- Job: closes the wiring port at the back of a flameproof junction box; taken off whenever cables are connected.
- Datum: the box's flat pad, z = 0, at the port's centre. The pad is at least 86 mm wide and reaches 41.5 mm below the centre and 47.5 mm above it; an overhang of 3 mm is allowed.
- Port: 70 mm bore, 16 mm deep, with a 0.5 mm chamfer at its mouth.
- Four M6 × 20 screws with 1.6 mm spring washers at ±30 across, ±34 up; threads 14.5 mm deep.
- Inside the port, a 24 × 22 mm terminal block, 6 mm off centre, reaches to 7 mm below the pad. An earth clamp's screw head, 25 mm off centre, reaches to 15.3 mm below it.
- A gas explosion gives 10 bar inside. The flame path must be at least 12.5 mm long with a gap of at most 0.2 mm.
- Hosed down, salt air, IP55.
- 1,500 a year.

The earth clamp limits the spigot to about 15 mm and the flame path needs 12.5 mm. A 14 mm spigot with a 0.5 mm chamfer suits both. At 69.9 mm diameter it has 0.1 mm play in the port. It is hollow, with a wall of about 7 mm, so the terminal block can stand inside it.

The plate is 7 mm thick. Taken as simply supported on the screws' 45 mm radius, it sees 1.24 × 45² / 7² = 51 MPa at 10 bar. This thickness also leaves each screw 11.4 mm in its thread.

I use A356, cast in a gravity die, heat treated to T6 and milled on both sides; the rim has 3° draft. A face groove outside the spigot takes a 2.5 mm O-ring. It is 1.9 mm deep, so the ring sinks in fully and the faces meet metal to metal. Two opposed notches, 2 mm deep, let a screwdriver lift a stuck cover without touching the groove.

The model, in OpenSCAD:

```openscad
// Terminal cover.

$fn = 192;

CLEARANCE = 6.6;  // M6
SPIGOT_PLAY = 0.1;
EDGE = 0.5;  // chamfer on turned edges
PORT_D = 70;
COVER_W = 86;
COVER_H = 83;
COVER_T = 7;
COVER_CORNER = 8;
COVER_DRAFT = 3;
COVER_HOLES = [60, 68];
COVER_ORING = 72;
// two opposed pry notches
NOTCH_W = 8;
NOTCH_X = 41.5;
NOTCH_Y = 22;
NOTCH_DEEP = 2;
// flame path, 13 long between the spigot's chamfer and the port's
SPIGOT_H = 14;
SPIGOT_WALL = 7;
GROOVE_W = 3.4;
GROOVE_DEEP = 1.9;
NOTCHES = [[NOTCH_X + NOTCH_W / 2, NOTCH_Y], [-NOTCH_X - NOTCH_W / 2, -NOTCH_Y]];
DISH_FILLET = 3;
eps = 0.01;

// A face groove for an O-ring, going up from z = 0.
module groove(bore, width, depth) {
    translate([0, 0, -eps])
        linear_extrude(depth + eps)
            difference() {
                circle(r = bore / 2 + width);
                circle(r = bore / 2);
            }
}

// The hollow in the cover's spigot.
module cover_dish() {
    r = PORT_D / 2 - SPIGOT_WALL;
    lean = atan(1 / SPIGOT_H);  // the wall widens by 1 towards the mouth
    fillet_x = r - 1 - DISH_FILLET * (1 - sin(lean)) / cos(lean);
    steps = 24;
    rotate_extrude()
        polygon(concat(
            [[0, -SPIGOT_H - eps], [r, -SPIGOT_H - eps], [r, -SPIGOT_H]],
            [for (i = [0 : steps])
                let (a = lean + (90 - lean) * i / steps)
                [fillet_x + DISH_FILLET * cos(a), -DISH_FILLET + DISH_FILLET * sin(a)]],
            [[0, 0]]
        ));
}

module plate() {
    inset = COVER_T * tan(COVER_DRAFT);
    hull()
        for (x = [-1, 1], y = [-1, 1])
            translate([x * (COVER_W / 2 - COVER_CORNER), y * (COVER_H / 2 - COVER_CORNER), 0])
                cylinder(h = COVER_T, r1 = COVER_CORNER, r2 = COVER_CORNER - inset);
}

module spigot() {
    r = (PORT_D - SPIGOT_PLAY) / 2;
    rotate_extrude()
        polygon([
            [0, -SPIGOT_H],
            [r - EDGE, -SPIGOT_H],
            [r, -SPIGOT_H + EDGE],
            [r, eps],
            [0, eps]
        ]);
}

module notches() {
    for (p = NOTCHES)
        translate([p[0], p[1], -eps])
            hull()
                for (x = [-NOTCH_W / 2, NOTCH_W / 2])
                    translate([x, 0, 0])
                        cylinder(h = NOTCH_DEEP + eps, d = NOTCH_W);
}

module cover() {
    difference() {
        union() {
            plate();
            spigot();
        }
        cover_dish();
        groove(COVER_ORING, GROOVE_W, GROOVE_DEEP);
        notches();
        for (x = [-1, 1], y = [-1, 1])
            translate([x * COVER_HOLES[0] / 2, y * COVER_HOLES[1] / 2, -eps])
                cylinder(h = COVER_T + 2 * eps, d = CLEARANCE);
    }
}

cover();
```
